Four of these hold a cylinder's front block, tube and rear cap together; with 1,200 cylinders a year that makes 4,800. Longer cylinders will need the same piece in other lengths.

Set zero at the rod's front end, which sits 16 mm deep in an M8 thread in the aluminium front block. The tube runs from 16 to 152 mm and the cap's clamped part to 169 mm, both with 9 mm holes. An M8 round nut starts there. Its threads are whole for 12 mm, and above that a screwdriver slot must stay free for the bit. Rod and nut are locked together and turned in as one bolt.

Tightening gives 5.6 kN. Because the aluminium grows more than the rod, this rises to about 10 kN at 82 °C. Air pressure pulls with about 0.5 kN. Some damp can reach the holes.

The length follows from the stack: 169 mm to the nut, plus 12 mm of thread, is 181 mm. The end then lies level with the floor of the nut's slot.

Drawn C45 wire suits a part that will be wanted in many lengths, since only the cut changes. The wire is 7.14 mm, close to the pitch diameter of M8, so the threads can be rolled up to 8 mm without turning the shank. Zinc plating protects it from damp.

Each end has 20 mm of thread, which is more than the 16 mm in the block and the 12 mm in the nut. The ends have a 0.5 mm chamfer to start the thread.

The thread is the weakest section, at 36.6 mm². It carries 153 MPa after tightening and about 273 MPa when hot, under half of the drawn steel's 565 MPa yield. Annealed wire would not leave that margin.

The part in CadQuery (millimetres):

```python
"""Tie rod."""

import cadquery as cq

EDGE = 0.5  # edge break
CAP_L = 34
TUBE_L = 136
M8 = 8
TIE_SHANK = 7.14
TIE_THREAD = 20
TIE_IN = 16
SLEEVE_L = 16
SLEEVE_SLOT_DEPTH = 4
SLEEVE_SEAT_DEPTH = 17
TIE_L = TIE_IN + TUBE_L + CAP_L - SLEEVE_SEAT_DEPTH + SLEEVE_L - SLEEVE_SLOT_DEPTH

result = (
    cq.Workplane("XY")
    .circle(TIE_SHANK / 2)
    .extrude(TIE_L)
    # rolled threads stand above the shank
    .union(cq.Workplane("XY").circle(M8 / 2).extrude(TIE_THREAD))
    .union(cq.Workplane("XY").workplane(offset=TIE_L - TIE_THREAD).circle(M8 / 2).extrude(TIE_THREAD))
    .faces("<Z or >Z")
    .edges()
    .chamfer(EDGE)
)
```
